All switchgear of a milling machine, 14 kg, is wired on the bench and then set into its cabinet as one unit. Design what carries it. Origin: the cabinet's middle and underside.

- Cabinet: 996 wide inside, with a front opening 940 wide, from 30 to 825 high; M5 threads in its back at ±444, heights 80 and 690. Cables enter through the back from 772 upward.
- Units on M5 screws, centred at height 570: drives at 150, 240, 330 and 75 (±88), inverter at −50 (±118), resistor at −190 (±108), filter at −320 (±103).
- DIN rail: M5 at −335, 0 and 335, height 330.
- Circuit board, centred at 200, 150: six standoffs at ±85, ±45 and at ±30, −7.5.
- Earth screw M6 at 390, 250, on bare metal.
- Units are exchanged from the front only.
- Dry, warm air; 120 a year.

Working from the front only means that every thread must be fixed in the plate and have room behind it. So the plate is a shallow hat of 2 mm sheet, 860 wide, whose two 26 mm feet hold its face off the cabinet's back and leave 16 mm behind it. Seventeen M5 clinch nuts fit in that space; the six standoffs are pressed in from there and stand out in front. The earth screw is pressed in likewise, as an M6 stud in a 6 mm hole: a loose screw in a plain 6.6 hole would turn with its nut, as nobody can hold its head once the plate is in the cabinet.

It is laser-cut and folded from galvanised DX51D. The zinc protects it well enough in a dry cabinet and conducts, so the earth stud needs no masking and the plate no paint.

The plate runs from 30 to 740, which leaves 32 mm below the cable entry. Four M5 screws through the feet hold it: with the plate itself it weighs about 24 kg, or 60 N each.

The part in build123d (millimetres):

```python
"""Chassis plate. y runs back from the cabinet's front, z up from its underside."""

import math
from build123d import *

BACK = (0, 1, 0)
ADD = Mode.ADD
CUT = Mode.SUBTRACT


def pm(size, about=0):
    return about - size, about + size


def grid(xs, ys, zs=(0,)):
    return [(x, y, z) for x in xs for y in ys for z in zs]


def row(count, pitch, about=0):
    return [about + (k - (count - 1) / 2) * pitch for k in range(count)]


CLEAR = {3: 3.4, 4: 4.5, 5: 5.5, 6: 6.6, 8: 9, 10: 11, 12: 13.5, 16: 17.5}
CLINCH = {4: 5.4, 5: 6.4}                # holes for self-clinching nuts
SHEET = 2
CABINET_DEEP = 280
CHASSIS_HALF, CHASSIS_ZS, CHASSIS_Y = 430, (30, 740), 260
CHASSIS_BOLTS = grid(pm(CHASSIS_HALF + 14), (CABINET_DEEP - 2 * SHEET,), (80, 690))
UNIT_Z = 570
DIN_Z = 330
DIN_BOLTS = row(3, 335)
UNITS = {"Servo drive": ((70, 160, 180), (330, 240, 150)), "Magazine drive": ((40, 160, 130), (75,)), "Inverter": ((130, 220, 160), (-50,)),
         "Braking resistor": ((60, 200, 30), (-190,)), "Mains filter": ((50, 190, 70), (-320,))}
BOARD_AT = (200, 150)
BOARD_HOLES = grid(pm(85), pm(45)) + grid(pm(30), (-7.5,))
EARTH_AT = (390, 250)


def rods(points, way, d, length, mode=ADD):
    with Locations(*[Plane(p, z_dir=way).location for p in points]):
        Cylinder(d / 2, length, align=(Align.CENTER, Align.CENTER, Align.MIN), mode=mode)


def drill(points, way, d, depth):
    rods(points, way, d, depth, CUT)


def prism(plane, shape, length, mode=ADD):
    extrude(plane * shape, amount=length, dir=plane.z_dir, mode=mode)


def folded(points, t, r=None):
    """The section of a folded sheet: the corners of one face, with the metal on the left and bends of inside radius r."""
    r, corners = r or t, [Vector(*p) for p in points]
    ways = [(b - a).normalized() for a, b in zip(corners, corners[1:])]
    lefts = [Vector(-w.Y, w.X) for w in ways]
    with BuildSketch() as section:
        with BuildLine():
            for side in (0, t):
                here = corners[0] + lefts[0] * side
                for k, corner in enumerate(corners[1:-1]):
                    turn = math.atan2(ways[k].cross(ways[k + 1]).Z, ways[k].dot(ways[k + 1]))
                    reach = (r + t if turn > 0 else r) * abs(math.tan(turn / 2))
                    start, end = corner - ways[k] * reach + lefts[k] * side, corner + ways[k + 1] * reach + lefts[k + 1] * side
                    if (start - here).length > 1e-6:
                        Line(here, start)
                    TangentArc(start, end, tangent=ways[k])
                    here = end
                Line(here, corners[-1] + lefts[-1] * side)
            for k in (0, -1):
                Line(corners[k], corners[k] + lefts[k] * t)
        make_face()
    return section.sketch


def unit_bolts(name):
    (_, high, _), xs = UNITS[name]
    return grid(xs, pm(high / 2 + 8, UNIT_Z))


CHASSIS_NUTS = [(x, CHASSIS_Y, z) for name in UNITS for x, z, _ in unit_bolts(name)] + grid(DIN_BOLTS, (CHASSIS_Y,), (DIN_Z,))

foot = CABINET_DEEP - 2 * SHEET
side = [(CHASSIS_HALF + 26, foot), (CHASSIS_HALF, foot), (CHASSIS_HALF, CHASSIS_Y)]
with BuildPart() as plate:
    prism(Plane.XY.offset(CHASSIS_ZS[0]), folded([(-x, y) for x, y in side] + side[::-1], SHEET), CHASSIS_ZS[1] - CHASSIS_ZS[0])
    drill(CHASSIS_BOLTS, BACK, CLEAR[5], SHEET)
    drill(CHASSIS_NUTS, BACK, CLINCH[5], SHEET)
    drill([(BOARD_AT[0] + x, CHASSIS_Y, BOARD_AT[1] + z) for x, z, _ in BOARD_HOLES], BACK, 4.2, SHEET)  # for self-clinching standoffs
    drill([(EARTH_AT[0], CHASSIS_Y, EARTH_AT[1])], BACK, 6, SHEET)  # for a self-clinching M6 stud

result = plate.part
```
